A spring-loaded steel arm on a mower deck presses an idler pulley against the main blade belt. The pulley runs well above the arm, and something must carry it there.

- Arm: 10 mm plate. The part is permanently fixed to its upper face and stands square to it.
- Pulley: its hub's lower face, 24 mm across, lies 51 mm above the arm. The belt's middle is 15 mm higher.
- The pulley is held from above by an M10 × 45 bolt through its 30 mm hub, and must come off for service.
- Belt force: up to 720 N sideways, in a constant direction with some vibration.
- Dust and wet clippings; one per machine, so 300 a year.

The height is given, so what remains is diameter and thread. The belt acts 51 + 15 = 66 mm above the arm: 720 N × 66 mm = 48 N·m at the root.

A 25 mm round bar has a section modulus of 1,534 mm³ and sees 31 MPa there. That is low, as a welded joint under vibration should be. The same diameter supports the hub's whole 24 mm face.

The post is turned from S235 bar, faced at both ends and welded to the arm. S235 suits the weld, and the squared ends set the pulley level with its belt.

The bolt passes 30 mm of hub and enters 15 mm. I tap M10 to 22 mm deep, so it clamps before it bottoms. The hole is blind, which leaves the root solid where the bending is greatest. Both rims have a 0.5 mm chamfer.

CAD program (OpenSCAD, mm):

```openscad
// Tall post.

$fn = 96;
eps = 0.01;

PITCH = 1.5;  // M10
LUG_T = 10;
POST_TAP = 22;
DECK_T = 5;
DECK_TOP = 295;
DOUBLER_TOP = DECK_TOP + DECK_T;
UPPER_Z = 378;
LOWER_Z = 352;
JOCKEY_W = 28;
JOCKEY_LIFT = 2;
SHORT_POST = LOWER_Z - JOCKEY_W / 2 - 1 - DOUBLER_TOP - JOCKEY_LIFT - LUG_T;

length = SHORT_POST + UPPER_Z - LOWER_Z;
d = 25;
rim = 0.5;

// A blind tapped hole on the axis, down from the face at z.
module tapped(z, d, depth) {
    core = d - PITCH;
    end = depth + 3 * PITCH;
    rotate_extrude()
        polygon([
            [0, z + eps],
            [d / 2, z + eps],
            [d / 2, z - depth],
            [core / 2, z - depth],
            [core / 2, z - end],
            [0, z - end - 0.3 * core]
        ]);
}

// A cylinder standing on z = 0, with both rims chamfered by c.
module post(d, length, c) {
    rotate_extrude()
        polygon([
            [0, 0],
            [d / 2 - c, 0],
            [d / 2, c],
            [d / 2, length - c],
            [d / 2 - c, length],
            [0, length]
        ]);
}

difference() {
    post(d, length, rim);
    tapped(length, 10, POST_TAP);
}
```
